- End plate of a gantry bridge. It carries up to 45 N and the drive motor.
- Datum: drive axle; (back, up) in mm.
- Axle bush, 10 mm press fit: (0, 0). Idler pin, M4: (−84, 0).
- Bridge rods, M5: (−89, −53.6), (49, −53.6).
- Motor: (0, 30), 12 mm boss, four M3 on a 31 mm circle. Its cover, M3: (±41, 31.4).
- Keeper under the rail, M4: (−67.5, −37.1), (−17.5, −37.1).
- Cable socket, M3: (6, −70.6), (−40, −70.6). Cable clamps, M3: (2, −98.6), (−36, −98.6). Cable bushing, 20 mm: (45, −0.6).
- Wheels and gears turn outside the plate, up to 38 mm from its outer face and 46 mm up. Loose cables hang above; keep them off.
- A fixed wall stands 47 mm from the outer face.
- 400 a year.

Axle, motor, idler and rods must keep their distances, so they all share one flat plate. The gears' centre distance of 30 mm then comes from a single laser cut. The plate is 2 mm DC01, 173 by 164 mm, with its lower front corner cut away where nothing is fixed.

Along the top a lip folds outward. Measured from the plate's inner face it is 42 mm wide, so it ends 40 mm from the outer face, 2 mm beyond the wheels. It keeps cables off wheels and gears, and it stiffens the plate against the wheels' overhang. It leaves 7 mm to the fixed wall.

The bush's seat is reamed after cutting, because a laser edge is too rough for a press fit. Cover, socket and clamps are screwed into self-clinching M3 nuts in drilled 4.2 mm holes, since 2 mm of sheet holds too few threads. Zinc plating finishes it and adds little in the holes.

CAD program (build123d, mm):

```python
"""Left carriage. y runs back and z up; the drive axle, the brief's datum, lies at y = 67, z = 1738.6.
The plate's outer face is at x = -341, and outward is -x."""

import math
from build123d import *

X, Y, Z = Vector(1, 0, 0), Vector(0, 1, 0), Vector(0, 0, 1)
BOTH = (1, -1)
UNDER_FACE = (Align.CENTER, Align.CENTER, Align.MAX)


def facing(way, points):
    """A plane at each point that looks along way: where a screw's head bears, or a hole starts."""
    return [Plane(p, z_dir=way) for p in points]


def paired(planes):
    """The planes and their mirror images on the left side."""
    return planes + [Plane((-p.origin.X, p.origin.Y, p.origin.Z), z_dir=(-p.z_dir.X, p.z_dir.Y, p.z_dir.Z)) for p in planes]


def front(y):
    """An upright plane that looks to the front; its coordinates are x and z."""
    return Plane((0, y, 0), x_dir=X, z_dir=-Y)


def side(x):
    """An upright plane that looks to the right; its coordinates are y and z."""
    return Plane((x, 0, 0), x_dir=Y, z_dir=X)


def polar(length, degrees):
    return Vector(length * math.cos(math.radians(degrees)), length * math.sin(math.radians(degrees)), 0)


PAN = 1.5
PANEL = 1
BRACKET = 2
CLEAR_M = {2: 2.4, 3: 3.4, 4: 4.5, 5: 5.5, 6: 6.6}
CLINCH = {3: 4.2, 4: 5.4}                   # shanks of the self-clinching nuts
BACK = 704
DOOR_FACE = -3
LOWER_BACK = DOOR_FACE + PAN
WIRE_BUSH = 20
SOCKET_EARS = 23
DOOR_WAY = (-200, 800)
CARRIAGE_WAY = (112, 1738)
WALL_PLUG, CARRIAGE_PLUG, TROLLEY_PLUG, CLAW_PLUG = (-330, 1872), (50, 1668), (-28, 1618), (-43, 24)
MOUTH = 9
CLAMP_DROP = 28
CLAMP_SCREW = 10
RAIL_X, RAIL_Z, ROD, ROD_Z, ROD_Y = 372, 1722, 10, 1685, (-22, 116)
WHEEL_WIDE = 14
WHEEL_OFF = 24
AXLE_RISE = 16.6                            # the rod lies between a wheel's two tyres, and 18 N flatten them by 0.5
WHEEL_LINE = WHEEL_OFF + WHEEL_WIDE / 2     # from a plate's outer face to the rod that its wheels run on
BUSH = 10
MODULE = 1
TEETH = 30
CENTRES = MODULE * TEETH
MOTOR_CIRCLE = 31
MOTOR_BOSS = 12
CARRIAGE_X = RAIL_X - WHEEL_LINE
CARRIAGE_IN = CARRIAGE_X - BRACKET
CARRIAGE_FRONT, CARRIAGE_BACK, CARRIAGE_LOW, CARRIAGE_TOP = -45, 128, 1630, 1794
BRIDGE_IDLER_Y, BRIDGE_AXLE_Y, BRIDGE_AXLE_Z = -17, 67, RAIL_Z + AXLE_RISE
KEEPER_BACK = 94
KEEPER_GAP = 1.5
KEEPER_TOP = RAIL_Z - ROD / 2 - KEEPER_GAP
KEEPER_MIDDLE = (CARRIAGE_FRONT + KEEPER_BACK) / 2
BOX_LOW = 1746
BOX_HALF = 30
TROLLEY_LEFT = -62
TROLLEY_RIGHT = 72
TROLLEY_LOW = 1578
TROLLEY_FRONT, TROLLEY_BACK = ROD_Y[0] + WHEEL_LINE, ROD_Y[1] - WHEEL_LINE
TROLLEY_KEEPER_X, TROLLEY_KEEPER_TOP = (-18, 20), ROD_Z - ROD / 2 - KEEPER_GAP
CORD = 1.5
PULLEY_ROOT = 18.5
CORD_RADIUS = (PULLEY_ROOT + CORD) / 2
GUIDE_AT, SLACK_PIVOT, SLACK_PULLEY, TOP_PIVOT = (CORD_RADIUS, 1700), (-10, 1634), (30, 1634), (-22, 1604)
LEVER_PLAY = 0.5
LEVER_BACK = TROLLEY_FRONT - LEVER_PLAY
LEVER_FACE = LEVER_BACK - PAN


def on(plane, at, turn=0):
    """The place of a part that stands on plane."""
    return plane.location * Location((*at, 0), (0, 0, turn))


def station(point, way, flat=Z):
    """The place of a shaft where it leaves a plate's outer face; flat is the way that its set screws look."""
    return Plane(point, x_dir=flat, z_dir=way).location


BRIDGE_AXLE = [station((s * CARRIAGE_X, BRIDGE_AXLE_Y, BRIDGE_AXLE_Z), s * X, -Z) for s in BOTH]
BRIDGE_IDLERS = [station((s * CARRIAGE_X, BRIDGE_IDLER_Y, BRIDGE_AXLE_Z), s * X) for s in BOTH]
BRIDGE_MOTOR = station((-CARRIAGE_X, BRIDGE_AXLE_Y, BRIDGE_AXLE_Z + CENTRES), -X)
PULLEYS = [on(front(TROLLEY_FRONT), GUIDE_AT), on(front(LEVER_FACE), SLACK_PULLEY)]
LEVER_PIVOTS = [on(front(TROLLEY_FRONT), p) for p in (SLACK_PIVOT, TOP_PIVOT)]
TROLLEY_KEEPERS = [Location((x, y, 0), (0, 0, turn)) for x, y, turn in zip(TROLLEY_KEEPER_X, (TROLLEY_FRONT, TROLLEY_BACK), (0, 180))]
RAIL_KEEPERS = [Location((0, KEEPER_MIDDLE, 0), (0, 0, turn)) for turn in (0, 180)]
DOOR_SOCKET = station((DOOR_WAY[0], LOWER_BACK, DOOR_WAY[1]), Y)
BRIDGE_SOCKET = station((-CARRIAGE_X, *CARRIAGE_PLUG), -X, -Y)
TROLLEY_SOCKET = station((TROLLEY_PLUG[0], TROLLEY_BACK, TROLLEY_PLUG[1]), Y, -X)
CLAW_SOCKET = station((*CLAW_PLUG, TROLLEY_LOW), -Z, X)
WALL_SOCKET = station((WALL_PLUG[0], BACK, WALL_PLUG[1]), -Y, X)
BRIDGE_CLAMPS, TROLLEY_CLAMPS, WALL_CLAMPS = ([socket * Location((s * MOUTH, -CLAMP_DROP, 0), (0, 0, turn)) for s, turn in sides]
                                              for socket, sides in ((BRIDGE_SOCKET, [(1, 0), (-1, 180)]), (TROLLEY_SOCKET, [(1, 180)]),
                                                                    (WALL_SOCKET, [(1, 0)])))


def moved(planes, *frames):
    """The planes, as they lie in each of the frames."""
    return [Plane(frame * p.location) for frame in frames for p in planes]


def clamp_seats(*places):
    return moved(facing(Z, [(CLAMP_SCREW, 0, BRACKET)]), *places)


def motor_seats(place):
    return moved(facing(Z, [polar(MOTOR_CIRCLE / 2, a) for a in (45, 135, 225, 315)]), place)


def socket_seats(*places):
    return moved(facing(Z, [(s * SOCKET_EARS, 0, BRACKET) for s in BOTH]), *places)


def far_side(seats, grip):
    """Where the nuts of these screws bear."""
    return [Plane(p.offset(-grip).origin, z_dir=-p.z_dir) for p in seats]


ROD_SEATS = paired(facing(X, [(CARRIAGE_X, y, ROD_Z) for y in ROD_Y]))
KEEPER_HOLES = facing(-X, [(CARRIAGE_IN, s * 25, KEEPER_TOP - 14) for s in BOTH])      # driven from the plate's inner side, so that the bridge lifts out
BOX_SEATS = facing(X, [(PANEL - CARRIAGE_IN, BRIDGE_AXLE_Y + s * (BOX_HALF + 11), BOX_LOW + 24) for s in BOTH])
TROLLEY_SEATS = [p for x, way in ((TROLLEY_LEFT, -X), (TROLLEY_RIGHT, X))
                 for p in facing(way, [(x, TROLLEY_BACK - 11, z) for z in (1596, 1708)])]
COVER_SEATS = [p for x, way in ((TROLLEY_LEFT - PANEL, -X), (TROLLEY_RIGHT + PANEL, X))
               for p in facing(way, [(x, TROLLEY_FRONT + 11, z) for z in (1592, 1618)])]
TROLLEY_KEEPER_HOLES = facing(-Y, [(s * 5, -PAN, TROLLEY_KEEPER_TOP - 11) for s in BOTH])
PLUG_SEATS = moved(facing(Z, [(s * 9, 0, 3) for s in BOTH]), CLAW_SOCKET)
GUIDE_SEAT, PULLEY_SEAT = (Plane(p) for p in PULLEYS)
M3_NUTS = {
    "Lower door": far_side(socket_seats(DOOR_SOCKET), BRACKET + PAN),
    "Left carriage": far_side(BOX_SEATS, PANEL + BRACKET) + far_side(socket_seats(BRIDGE_SOCKET) + clamp_seats(*BRIDGE_CLAMPS), 2 * BRACKET),
    "Trolley chassis": far_side(COVER_SEATS, PANEL + PAN) + far_side(moved(TROLLEY_KEEPER_HOLES, TROLLEY_KEEPERS[0]), 2 * PAN)
    + far_side(PLUG_SEATS, 3 + PAN) + far_side([GUIDE_SEAT] + [Plane(p) for p in LEVER_PIVOTS], PAN),
    "Trolley back": far_side(TROLLEY_SEATS + moved(TROLLEY_KEEPER_HOLES, TROLLEY_KEEPERS[1]), 2 * PAN)
    + far_side(socket_seats(TROLLEY_SOCKET) + clamp_seats(*TROLLEY_CLAMPS), BRACKET + PAN),
    "Slack lever": far_side([PULLEY_SEAT], PAN),
    "Back wall": far_side(socket_seats(WALL_SOCKET) + clamp_seats(*WALL_CLAMPS), BRACKET + PAN),
}


def outline(corners, grow=0):
    """A polygon; a corner's third number is its radius."""
    with BuildSketch() as sketch:
        Polygon(*[c[:2] for c in corners], align=None)
        for a, b, *radius in corners:
            if radius:
                fillet(sketch.vertices().sort_by_distance((a, b, 0))[0], radius[0])
        if grow:
            offset(amount=grow, kind=Kind.INTERSECTION)
    return sketch.sketch.face()


def rectangle(a0, b0, a1, b1, radius=0):
    return outline([(a, b, radius) if radius else (a, b) for a, b in ((a0, b0), (a1, b0), (a1, b1), (a0, b1))])


def pad(plane, face, amount, mode=Mode.ADD):
    """Extrudes a face, drawn in the plane's coordinates, along the plane's normal."""
    extrude(plane * face, amount, dir=plane.z_dir, mode=mode)


def cut(plane, face, amount):
    pad(plane, face, amount, Mode.SUBTRACT)


def holes(seats, diameter, depth, start=0):
    """Round holes, from start below each seat to depth below it."""
    with Locations(*[p.offset(-start) for p in seats]):
        Cylinder(diameter / 2, depth - start, align=UNDER_FACE, mode=Mode.SUBTRACT)


def flange(start, end, out, up, length, thick, angle=90):
    """Folds a flange up from a sheet's edge, with an inner radius of one thickness and a relief at each end.
    start to end is the outer corner line, out points over the edge, and length is measured outside."""
    start, end = Vector(start), Vector(end)
    if (end - start).dot(out.cross(up)) < 0:
        start, end = end, start
    plane, span = Plane(start, x_dir=out, z_dir=out.cross(up)), (end - start).length
    setback, relief = 2 * thick * math.tan(math.radians(angle / 2)), 2.5 * thick
    cut(plane, rectangle(-setback, 0, 0, thick), span)
    for at in (-relief, span):
        cut(plane.offset(at), rectangle(-setback - thick / 2, 0, 0, thick), relief)
    centre, tip = Vector(-setback, 2 * thick), polar(length, angle)
    with BuildSketch() as section:
        with BuildLine():
            outer = CenterArc(centre, 2 * thick, -90, angle)
            inner = CenterArc(centre, thick, -90, angle)
            Polyline(outer @ 1, tip, tip + polar(thick, angle + 90), inner @ 1)
            Line(inner @ 0, outer @ 0)
        make_face()
    pad(plane, section.sketch.face(), span)


def motor_holes(place, thick):
    holes([Plane(place)], MOTOR_BOSS + 0.2, thick)
    holes(motor_seats(place), CLEAR_M[3], thick)


hand = -1

x, k = hand * CARRIAGE_IN, hand < 0
corners = [(CARRIAGE_FRONT, CARRIAGE_TOP), (CARRIAGE_FRONT, ROD_Z - 15, 8), (CARRIAGE_FRONT + 60, CARRIAGE_LOW, 8),
           (CARRIAGE_BACK, CARRIAGE_LOW, 8), (CARRIAGE_BACK, CARRIAGE_TOP)]
with BuildPart() as plate:
    pad(side(x), outline(corners), hand * BRACKET)
    flange((x, CARRIAGE_FRONT, CARRIAGE_TOP), (x, KEEPER_BACK, CARRIAGE_TOP), Z, hand * X, 42, BRACKET)
    holes([Plane(BRIDGE_AXLE[k])], BUSH, BRACKET)
    holes([Plane(BRIDGE_IDLERS[k])], CLEAR_M[4], BRACKET)
    holes(ROD_SEATS, CLEAR_M[5], BRACKET)
    holes(moved(KEEPER_HOLES, RAIL_KEEPERS[k]), CLEAR_M[4], BRACKET)
    if hand < 0:
        motor_holes(BRIDGE_MOTOR, BRACKET)
        holes(M3_NUTS["Left carriage"], CLINCH[3], BRACKET)
        holes(facing(X, [(x, *CARRIAGE_WAY)]), WIRE_BUSH, BRACKET)

result = plate.part
```
